This part joins shaft, magnets and steel ring into the rotor of a small drone motor that runs at 42,000 rpm. Heights count from the steel ring's top face.

- Steel ring: 14.2 mm outside, 13.2 mm bore, bonded on.
- Twelve magnets, 2.7 mm wide, sit in that ring with their tops 0.7 mm down, and must be evenly spaced.
- Shaft: 1.495 mm, fixed for good, passing 7.6 mN m at peak.
- The upper bearing's inner ring, 2.2 mm outside, lies 0.9 mm down; only that ring may be touched.
- The stator is 11 mm across, and its winding reaches to 0.5 mm down.
- The propeller hub starts 3.1 mm up. Leave two 2 mm holes, 5 mm apart, for the T-mount pattern.
- Air must pass through to cool the winding.
- 20,000 a year.

Runout matters most here, so I turn the cap from aluminium bar and finish shaft seat, spigot and magnet pockets in one clamping. The windows are milled before that.

The bore is 1.48 mm, 0.015 mm under the shaft. At only 100 MPa of contact pressure the 3.2 mm seat holds 100 x π x 1.5 x 3.2 x 0.15 x 0.75 = 170 N mm, against 7.6 needed. A 2.1 mm nose reaches down to the bearing and touches just its inner ring.

A 13.18 mm spigot centres the steel ring. Under it, 0.6 mm teeth leave twelve pockets 2.74 mm wide, so the magnets space themselves without a jig. The skirt's 12 mm bore clears the stator by 0.5 mm all round.

Four spokes, 1.4 mm wide, leave large windows for air, and small ears at the hub carry the two holes. The cap is anodised black with the shaft bore plugged, as a film 0.01 mm thick would narrow the bore by about 0.01 mm and upset the press fit.

CAD program (CadQuery, mm):

```python
"""Bell cap."""

import cadquery as cq

M2 = 2
GLUE = 0.02
LEAD_IN = 0.15
TUBE_TOP = 7.4
BELL_D = 14.2
RING_Z = 3.8
RING_H = 4.5
RING_WALL = 0.5
RING_BORE = BELL_D - 2 * RING_WALL
MAGNETS = 12
MAGNET_W = 2.7
SPACER_H, POCKET_W = 0.6, MAGNET_W + 0.04  # teeth under the cap's spigot keep the magnets apart
CAP_Z = RING_Z + RING_H  # the cap's heights count from the top of the flux ring
SPIGOT_H, RIM_H, RIM_BORE = 0.7, 0.5, 12
SPOKE_UNDER, SPOKE_TOP, SPOKE_BEVEL_D, CAP_SPOKE_W = 0.2, 1.7, 11.4, 1.4
SPOKE_END, HUB_D, BOSS_TOP_D, HUB_TOP, NOSE_D = 1, 2.8, 2.8, 2.4, 2.1
EAR_PITCH, EAR_D, CAP_WEB_D, WINDOW_R = 5, 3, 4.2, 0.6  # two M2 at 5 mm: the T-mount propeller standard
STEP_REACH = BELL_D / 2 + 1.5  # over the rim the windows run right out
CAP_BORE, CAP_LEAD_IN = 1.48, 0.1  # the shaft is pressed in from below, against a stop that gauges from the cap's nose to the clip groove near the shaft's lower end


def cap_window(radius):
    """One of the four openings between the spokes, out to that radius."""
    middle = (CAP_SPOKE_W + BELL_D) / 2
    return (
        cq.Sketch()
        .circle(radius)
        .push([(middle, middle)])
        .rect(BELL_D, BELL_D, mode="i")
        .reset()
        .circle(CAP_WEB_D / 2, mode="s")
        .push([(EAR_PITCH / 2, 0)])
        .circle(EAR_D / 2, mode="s")
        .reset()
        .vertices()
        .fillet(WINDOW_R)
        .reset()
    )


SPIGOT_D, SKIRT_H, NOSE_H = RING_BORE - GLUE, SPIGOT_H + SPACER_H, CAP_Z - TUBE_TOP
CAP_PROFILE = [(0, -NOSE_H), (NOSE_D / 2, -NOSE_H), (HUB_D / 2, (HUB_D - NOSE_D) / 2 - NOSE_H), (HUB_D / 2, SPOKE_UNDER), (RIM_BORE / 2, SPOKE_UNDER),
               (RIM_BORE / 2, -SKIRT_H), (SPIGOT_D / 2 - LEAD_IN, -SKIRT_H), (SPIGOT_D / 2, LEAD_IN - SKIRT_H), (SPIGOT_D / 2, 0), (BELL_D / 2, 0),
               (BELL_D / 2, SPOKE_END), (SPOKE_BEVEL_D / 2, SPOKE_TOP), (BOSS_TOP_D / 2, SPOKE_TOP), (BOSS_TOP_D / 2, HUB_TOP), (0, HUB_TOP)]
EAR_PLACES = [(-EAR_PITCH / 2, 0), (EAR_PITCH / 2, 0)]

through, step = cap_window(RIM_BORE / 2), cap_window(STEP_REACH)
cap = cq.Workplane("XZ").polyline(CAP_PROFILE).close().revolve(360, (0, 0, 0), (0, 1, 0))

for opening, floor in ((through, -2), (step, RIM_H)):
    windows = (
        cq.Workplane("XY", origin=(0, 0, floor))
        .placeSketch(opening)
        .extrude(5)
        .mirror("XZ", union=True)
        .mirror("YZ", union=True)
    )
    cap = cap.cut(windows)

pocket = cq.Workplane("XY", origin=(RIM_BORE / 2, 0, -SPIGOT_H)).rect(2, POCKET_W).extrude(-SPACER_H)
for i in range(MAGNETS):
    cap = cap.cut(pocket.rotate((0, 0, 0), (0, 0, 1), i * 360 / MAGNETS))

cap = cap.faces(">Z").workplane(origin=(0, 0, 0)).hole(CAP_BORE)
lead_in = cq.Solid.makeCone(CAP_BORE / 2 + CAP_LEAD_IN, CAP_BORE / 2, CAP_LEAD_IN, pnt=cq.Vector(0, 0, -NOSE_H))
cap = cap.cut(cq.Workplane(obj=lead_in))
cap = cap.faces(">Z").workplane(origin=(0, 0, 0)).pushPoints(EAR_PLACES).hole(M2)

result = cap
```
